At the centre of a satellite's dish, this waveguide carries 8.2 GHz signals to the mouth from which they light the dish. Datum: the lid it stands on, and the dish's axis.
- The mouth is 108 mm above the lid.
- Three M3 screws come up through the lid on a 19 mm radius, at 30°, 150° and 270°.
- A plastic core, 15.8 mm thick and of permittivity about 2.8, fills the guide. It is cut to length and bonded at the mouth.
- A connector with a 6 mm round body enters from the side at 120°, 21 mm above the lid, and is bonded in with silver-filled epoxy, which earths it on the guide. Its hole must therefore be bare metal, masked from the body's gold anodising. Its pin reaches into the guide.
- The connector's plug, 9.2 mm across, hangs down 33 mm from the axis, and its cable goes on through the lid.
- The guide must be closed below the pin, so that the signal leaves by the mouth.
- Annual quantity: 50.

A closed round guide must conduct and be true to its axis, so it is turned from 6061 bar. The bore is 16.1 mm, which leaves the core 0.3 mm of play. Empty, it would pass nothing under 87.9 / 8.05 = 10.9 GHz; the core lowers that to about 6.6, safely under 8.2.

The floor reflects what goes down. In the filled guide a wave is about 37 mm long, so the floor lies a quarter of that, 9 mm, under the pin: 12 mm above the lid.

Round the connector the body is 30 mm thick, which gives its bond 7 mm of depth; above, it thins to a 2 mm wall. The foot is 52 mm across. It covers the screws, yet stays more than 2 mm clear of the plug.

The model, in FreeCAD:

```python
"""Feed."""

import math
import FreeCAD as App
import Part
from FreeCAD import Vector

METRIC = {3: (0.5, 3.4, 6, 5.5, 2.5), 4: (0.7, 4.5, 8, 7, 3), 5: (0.8, 5.5, 10, 8.5, 4), 6: (1, 6.6, 11, 10, 5), 8: (1.25, 9, 15, 13, 6)}
BOND = 0.1
FEED_COLLAR, FEED_COLLAR_H, FEED_D, FEED_H, FEED_BORE, FEED_FLOOR, FEED_SCREW_R = 52, 22, 20, 108, 16, 12, 19
PROBE_Z = FEED_FLOOR + 9
PROBE_ANGLE = 120
LAUNCHER_D = 6
UP = Vector(0, 0, 1)


def sin(angle):
    return math.sin(math.radians(angle))


def cos(angle):
    return math.cos(math.radians(angle))


def ring(radius, count, start=0):
    return [Vector(radius * cos(start + 360 * k / count), radius * sin(start + 360 * k / count), 0) for k in range(count)]


def drill(mouths, d, depth, way=UP):
    return [Part.makeCylinder(d / 2, depth, mouth, way) for mouth in mouths]


def tap(mouths, size, depth):
    pitch = METRIC[size][0]
    return drill(mouths, size, depth) + drill(mouths, size - pitch, depth + 3 * pitch)


FEED_HOLES = ring(FEED_SCREW_R, 3, 30)
FEED_NECK = FEED_D / 2 + 5

bore = (FEED_BORE + BOND) / 2
neck_top = FEED_COLLAR_H + 8

collar = Part.makeCylinder(FEED_COLLAR / 2, 11)
neck = Part.makeCylinder(FEED_NECK, neck_top - 11, Vector(0, 0, 11))
tube = Part.makeCylinder(FEED_D / 2, FEED_H - neck_top, Vector(0, 0, neck_top))
part = collar.multiFuse([neck, tube]).removeSplitter()
part = part.cut(Part.makeCylinder(bore, FEED_H - FEED_FLOOR + 1, Vector(0, 0, FEED_FLOOR)))

# The probe hole runs from the axis out through one side of the neck
probe_way = Vector(cos(PROBE_ANGLE), sin(PROBE_ANGLE), 0)
holes = drill([Vector(0, 0, PROBE_Z)], LAUNCHER_D + BOND, FEED_NECK + 1, probe_way)
holes += tap(FEED_HOLES, 3, 7)
for hole in holes:
    part = part.cut(hole)

result = part
Part.show(result)
```
